Design the metal contact through which a robotic mower charges in its dock at 5 A and 21 V. It sits in a plastic holder, moulded round it, 36 mm long and 12 wide, in a pocket of the mower's nose. Take the middle of the holder's foot as datum. The dock's spring finger arrives from the front and needs bare metal 13 mm ahead of the datum, from 15 to 20 mm above it, and a smooth slope above that to ride up on. Inside the mower, a push-on receptacle for a 4.8 × 0.8 mm tab (IEC 61210) comes from below. It stays below the 3.3 mm pocket floor, which has a 5.8 mm hole 12.6 mm behind the datum. The contact lives in rain and wet grass and is wiped at every docking. There are two per mower, 60,000 a year.

The standard tab settles the section: one strip, 4.8 × 0.8 mm, serves as both wiping face and terminal, with no joint between them. At 5 A that is 5 / 3.84 = 1.3 A/mm². Over about 85 mm of brass the resistance is some 1.4 mΩ, so the loss is only 0.03 W.

I stamp it from C260 brass, which bends well, and nickel-plate it against weather and wiping. At 60,000 a year, blanking and forming in one tool pays.

The strip is bent into an arch. Its front leg stands upright 13 mm ahead of the datum for the finger, then leans back over the top. Inside bend radii of 2.5 mm, about three thicknesses, are gentle on the brass and leave no edge to catch. The front leg ends 3 mm above the foot, inside the holder. The rear leg runs down through the floor to 13 mm below the datum, leaving 9.7 mm of tab under the shell.

That tab needs more than the standard's section. Cut square, its end would have nothing to lead the receptacle on, and without a hole for the receptacle's dimple to lock in, the mower's shaking could work the joint loose. So both corners are bevelled by 0.8 mm at 45°, the two faces taper by 0.15 mm each over the same 0.8 mm, and a 1.4 mm hole sits on the centre line, 3.2 mm from the end. The same tool pierces the hole and coins the tapers. Beside the hole 3.4 × 0.8 = 2.72 mm² is left, which carries the 5 A at 1.8 A/mm².

The model, in build123d:

```python
"""Charging contact."""

import math
from build123d import *

def tan(degrees):
    return math.tan(math.radians(degrees))


def oblong(x0, x1, y0, y1):
    return [(x0, y0), (x1, y0), (x1, y1), (x0, y1)]


CONTACT_Y = -177
CONTACT_FLOOR = 124
CONTACT_PATH = [(-190, 127), (-190, 146), (-178, 153.5), (-164, 151.5), (-164, 111)]  # y (toward the tail), z of the strip's outer face in the mower's coordinates, where the datum lies at CONTACT_Y, CONTACT_FLOOR
CONTACT_W, CONTACT_T, CONTACT_BEND = 4.8, 0.8, 2.5  # the section of a 4.8 x 0.8 tab to IEC 61210
TAB_LEAD, TAB_TAPER, TAB_HOLE = 0.8, 0.15, (1.4, 3.2)  # the tab's end: bevel of its corners, taper of each face over that length, and the detent's diameter and distance from the end


def outline(corners, r=0, grow=0):
    """A polygon (x, y[, radius]) with rounded corners, offset outward by grow."""
    if sum(a[0] * b[1] - a[1] * b[0] for a, b in zip(corners, [*corners[1:], corners[0]])) < 0:
        corners = corners[::-1]
    points, turns = [Vector(c[0], c[1]) for c in corners], []
    for k, corner in enumerate(corners):
        u, v = (points[k] - points[k - 1]).normalized(), (points[(k + 1) % len(points)] - points[k]).normalized()
        tip = points[k] + Vector(u.Y + v.Y, -u.X - v.X) / (1 + u.dot(v)) * grow
        radius, half = corner[2] if len(corner) > 2 else r, math.acos(u.dot(v)) / 2
        radius = radius and max(radius + math.copysign(1, u.cross(v).Z) * grow, 0.3)
        reach = radius * math.tan(half)
        turns.append((tip - u * reach, tip + (v - u).normalized() * radius * (1 / math.cos(half) - 1), tip + v * reach))
    edges = []
    for turn, following in zip(turns, [*turns[1:], turns[0]]):
        if (turn[2] - turn[0]).length > 1e-6:
            edges.append(Edge.make_three_point_arc(*turn))
        if (following[0] - turn[2]).length > 1e-6:
            edges.append(Edge.make_line(turn[2], following[0]))
    return Wire(edges)


def prism(corners, z0, z1, r=0, grow=0, draft=0, on=Plane.XY):
    """An outline extruded from z0, where its size holds, to z1; draft narrows it on the way."""
    if not draft:
        return Solid.extrude(on.offset(z0) * Face(outline(corners, r, grow)), on.z_dir * (z1 - z0))
    ends = [(z0, grow), (z1, grow - abs(z1 - z0) * tan(draft))]
    return Solid.make_loft([on.offset(z) * outline(corners, r, g) for z, g in ends], ruled=True)


def cut(*tools):
    add(tools, mode=Mode.SUBTRACT)


def contact_arch(grow, half, foot):
    """The arch as a solid block, filled from foot up to the strip's outer face, about the middle of the holder's foot."""
    corners = [(y - CONTACT_Y, z - CONTACT_FLOOR, CONTACT_BEND + CONTACT_T) for y, z in CONTACT_PATH[1:-1]]
    return prism([(corners[0][0], foot), *corners, (corners[-1][0], foot)], -half, half, grow=grow, on=Plane.YZ)


def wedge(edge, depth, end):
    """What a bevel takes off the tab's end: depth (signed outward) at the end itself, nothing from TAB_LEAD above it."""
    return [(edge - 2 * depth, end - TAB_LEAD), (edge + depth, end - TAB_LEAD), (edge + depth, end + 2 * TAB_LEAD)]


(y0, z0), *_, (y1, z1) = [(y - CONTACT_Y, z - CONTACT_FLOOR) for y, z in CONTACT_PATH]
with BuildPart() as contact:
    add(contact_arch(0, CONTACT_W / 2, z1))
    cut(contact_arch(-CONTACT_T, CONTACT_W, z1 - 5), prism(oblong(-5, 5, y0 - 1, 0), z1 - 1, z0))
    # the tab's corners, its faces and the hole for the receptacle's dimple
    cut(*(prism(wedge(side * CONTACT_W / 2, side * TAB_LEAD, z1), -y1 - 1, 0, on=Plane.XZ) for side in (1, -1)),
        *(prism(wedge(face, depth, z1), -CONTACT_W, CONTACT_W, on=Plane.YZ) for face, depth in ((y1, TAB_TAPER), (y1 - CONTACT_T, -TAB_TAPER))),
        Solid.make_cylinder(TAB_HOLE[0] / 2, y1 + 1, Plane((0, 0, z1 + TAB_HOLE[1]), x_dir=(1, 0, 0), z_dir=(0, 1, 0))))

result = contact.part
```
